- Front or rear member of the lower frame of a wheeled stand under a 120 kg machine.
- Datum: the member's axis at mid-length, x to the right.
- Ends: they meet side members 40 mm wide and 50 mm high at right angles. The frame's outer faces lie at x ±475.
- Above: two 40 mm square legs stand at x -455 and 105, and press down with about 90 N and 530 N.
- Below: M12 levelling studs at x -405 and 437 carry the load, each through a DIN 929 weld nut under the member. Each stud can rise 90 mm above the member's top.
- Castor plates, 90 mm square, sit underneath at x -293 and 325, flush with the outer face.
- Indoor use, with knocks from feet and pallet trucks.
- 240 a year.

The middle leg sets the section. Its 530 N stands 510 mm from one stud and 332 mm from the other, which gives 530 × 510 × 332 / 842 = 107 N m. Box tube 40 by 50 mm with a 1.5 mm wall and 3 mm corners has a section modulus of about 3,720 mm³, so the stress is 29 MPa. S235 tube carries that easily, welds well and needs only a saw and a drill.

I stand the 50 mm side upright, to match the side members. Both ends are mitred at 45 degrees. That closes the tube at the corner and gives a weld all round, without end caps. The outer face is 950 mm long and the inner face 870 mm.

Each levelling stud passes through 15 mm holes in both the upper and the lower wall, so it can rise through the rail as the foot is screwed up. The right-hand hole lies close to the mitre, with about 5 mm of metal left between them.

The weld nuts set the size of the lower holes: the nut's centring collar is 14.8 mm across and does not enter 13 mm, which would be enough for the stud alone. The rear member, turned over about its length, serves as the front one, so either wall can be the lower. The holes in both walls are therefore 15 mm.

The part in FreeCAD (millimetres):

```python
"""Bottom rail."""

import FreeCAD as App
import Part
from FreeCAD import Vector

TUBE, RAIL_H, TUBE_WALL, TUBE_R = 40, 50, 1.5, 3
CHASSIS_W = 950
CHASSIS_X = -25
LEVELLER_X = (-430, 412)


def rounded_bar(length, width, height, radius):
    """A bar along x, centred, with its long edges rounded."""
    bar = Part.makeBox(length, width, height, Vector(-length / 2, -width / 2, -height / 2))
    long_edges = [e for e in bar.Edges if abs(e.BoundBox.XLength - length) < 0.01]
    return bar.makeFillet(radius, long_edges)


def trolley_tube(length, height):
    """Box tube along x, centred; mitres leave the side toward +y the longer."""
    blank = length + TUBE  # spare length for the mitres to trim
    tube = rounded_bar(blank, TUBE, height, TUBE_R).cut(
        rounded_bar(blank, TUBE - 2 * TUBE_WALL, height - 2 * TUBE_WALL, TUBE_R - TUBE_WALL)
    )
    short, long = length / 2 - 1.5 * TUBE, length / 2 + TUBE / 2
    mitre = Part.makePolygon([
        Vector(short, -TUBE, -height),
        Vector(long, TUBE, -height),
        Vector(-long, TUBE, -height),
        Vector(-short, -TUBE, -height),
        Vector(short, -TUBE, -height),
    ])
    return tube.common(Part.Face(mitre).extrude(Vector(0, 0, 2 * height)))


rail = trolley_tube(CHASSIS_W, RAIL_H)
for x in LEVELLER_X:
    # either wall takes the weld nut's 14.8 collar
    rail = rail.cut(Part.makeCylinder(15 / 2, RAIL_H, Vector(x - CHASSIS_X, 0, -RAIL_H / 2)))

result = rail
Part.show(result)
```
